This is the front wall of a mobile platform's welded chassis. Heights are from the floor, sideways places from the centreline, left positive.

- Close the chassis between the outer faces of its side walls, 2,110 apart, from 45 up to the covers at 447.
- Two towing forks, centred at ±470 and 325 high, each on four M12 bolts 170 x 94 apart; nuts can be reached inside. Tow pull is 4 kN, all on one fork at worst.
- Rubber safety edge: five M6 screws at 410 pitch about the centre, 72 high; its 5 mm lead enters at -250, 72 high.
- Sheet box: M6 screws at ±100 and ±180, 424 high.
- Scanner shelf: M6 screws at -192.5 and -147.5, 275 high; its lead needs a grommet for a 25 mm hole at -170, 215 high.
- The M6 screws can't be reached from behind.
- Hands touch the edges. Indoors; 12 a year.

Everything here lies in one plane, so the wall is a flat blank, 2,110 x 402, laser-cut from S355 with all its holes. It covers the ends of the side walls, which leaves an outside corner to weld.

The M6 screws have no access behind, so their holes are tapped in the plate. That settles the thickness: 8 mm gives eight turns of M6 thread without welded nuts. The fork bolts do have access, so they pass through 13.5 mm holes to nuts. The 4 kN pull is only 1 kN a bolt.

The edge's lead gets a 14 mm hole, which lets its 5 mm cable through with room to spare. A bare laser-cut rim can chafe the lead, and a grommet's lip would hold the safety edge off the wall, so the hole is countersunk to 16 mm on both faces. The scanner's lead gets the 25 mm hole for its grommet. A 0.4 mm chamfer runs round the outline on both faces, because the plate is too large to tumble and people handle its edges.

The part in CadQuery (millimetres):

```python
"""Front plate, drawn flat: X is to the left of the centreline, Y is the height above the floor, and the outer face is at Z = 8."""

import cadquery as cq

HALF_WIDTH = 1055
BELLY, FRAME_TOP = 45, 447
WALL_T = 8
CABLE_HOLE = 25
BUMPER_Z = 72
BUMPER_PITCH = 410
BUMPER_SCREWS = 7
EDGE_CABLE_Y, EDGE_CABLE_HOLE = -250, 14
EDGE_CABLE_SINK = 16  # countersink on both faces, so that the rim doesn't chafe the lead
COUPLER_Y = 470
COUPLER_Z = 325
COUPLER_BOLTS = (170, 94)
BOX_SCREWS, BOX_SCREW_Z = (-180, -100, 100, 180), 424
SCANNER_AT = (1670, -170, 240)
SHELF = (90, 140, 50)
CLEAR = {3: 3.4, 4: 4.5, 5: 5.5, 6: 6.6, 8: 9, 10: 11, 12: 13.5}
SIDES = (-1, 1)
EDGE_BREAK = 0.4  # chamfer on cut edges that a hand meets


def grid(dx, dy, x=0, y=0):
    return [(x + i * dx / 2, y + j * dy / 2) for i in SIDES for j in SIDES]


BUMPER_HOLES = [BUMPER_PITCH * (k - (BUMPER_SCREWS - 1) / 2) for k in range(BUMPER_SCREWS)]
COUPLER_HOLES = [p for s in SIDES for p in grid(*COUPLER_BOLTS, s * COUPLER_Y, COUPLER_Z)]
SHELF_BOLTS = [(SCANNER_AT[1] + s * SHELF[0] / 4, SCANNER_AT[2] + SHELF[2] - 15) for s in SIDES]
SCANNER_CABLE = (SCANNER_AT[1], SCANNER_AT[2] - 25)

plate = (
    cq.Workplane("XY", origin=(0, BELLY, 0))
    .box(2 * HALF_WIDTH, FRAME_TOP - BELLY, WALL_T, centered=(True, False, False))
    .faces("|Z").edges().chamfer(EDGE_BREAK)
)

plate = (
    plate.faces(">Z").workplane(origin=(0, 0, 0))
    .pushPoints([(EDGE_CABLE_Y, BUMPER_Z)]).hole(EDGE_CABLE_HOLE)
    .edges("%CIRCLE").chamfer((EDGE_CABLE_SINK - EDGE_CABLE_HOLE) / 2)
)

plate = (
    plate.faces(">Z").workplane(origin=(0, 0, 0))
    .pushPoints([(y, BUMPER_Z) for y in BUMPER_HOLES[1:-1]] + [(y, BOX_SCREW_Z) for y in BOX_SCREWS] + SHELF_BOLTS)
    .hole(6)
    .pushPoints([SCANNER_CABLE]).hole(CABLE_HOLE)
    .pushPoints(COUPLER_HOLES).hole(CLEAR[12])
)

result = plate
```
